- Foot of a short railing section at a cut-off corner of a raised floor. It keeps the railing upright.
- Datum: the middle of the floor's short side. The rail runs 522.5 mm along its edge to the corner, where the edge turns by 60°. At four of the six places another rail carries on there; at the other two the railing ends.
- Two upright posts, 40 mm across the rail and 20 mm along it, stand on it with their middles at 10 and 500 mm.
- The rail lies on the floor's 21 mm plywood. One M10 screw goes down through the rail, the plywood and the floor's edge beam, 70 mm from the datum.
- A 500 N push at the top of the railing, shared by two posts, brings 255 N m of tipping to the foot of each.
- Indoors; painted neighbours.
- 60 a year.

A post that is pushed tries to roll the rail over its edge, and the screw has to stop it. With the screw in the middle of a 40 mm wide rail, the lever is 20 mm on a hard floor, so one post's 255 N m pulls it with about 13 kN, and both posts together with up to 26 kN. Plywood gives under the rail's edge, which shortens the lever. If the edge bears on a strip 10 mm wide, the lever is 15 mm and the pull 17 kN from one post and 34 kN from both, which is the whole proof load of an M10 screw of class 8.8. That leaves nothing in hand, so the screw must be of class 12.9, whose proof load is 56 kN. Even so, it is a high load for one M10 screw and must be tested, with the plywood in place, as that must not crush either. A thin tube would dent under that screw head, so the rail is solid 40 × 20 mm flat bar.

Between post and screw the bar is twisted. The stress is 255,000 / (0.246 × 40 × 20²) = 65 MPa, well within S235.

The width matches the posts, so they can be welded on flush all round. The outer end is sawn at 30°, half of the corner's 60°, and meets the next rail, where there is one, in a clean mitre. The single 11 mm hole gives the M10 screw 1 mm of play for lining up with the beam.

CAD program (CadQuery, mm):

```python
"""End bottom rail. Its middle line runs along z, from the datum at z = 0; y is up."""

import math
import cadquery as cq


def cos(degrees):
    return math.cos(math.radians(degrees))


def tan(degrees):
    return math.tan(math.radians(degrees))


LONG_SIDE = 1750
SHORT_SIDE = 2595
SHORT_HALF = (LONG_SIDE - SHORT_SIDE / 2) / cos(30)
RAIL_T = 20
RAIL_SCREW_IN = 70
RAIL_W = 40
MITRE = 30

rise = RAIL_W / 2 * tan(MITRE)

# bottom rails are solid, as their screws hold the railing upright
bar = (
    cq.Workplane("XZ")
    .polyline([
        (-RAIL_W / 2, 0),
        (RAIL_W / 2, 0),
        (RAIL_W / 2, SHORT_HALF - rise),
        (-RAIL_W / 2, SHORT_HALF + rise),
    ])
    .close()
    .extrude(RAIL_T / 2, both=True)
)

result = bar.faces(">Y").workplane(origin=(0, 0, RAIL_SCREW_IN)).hole(11)
```
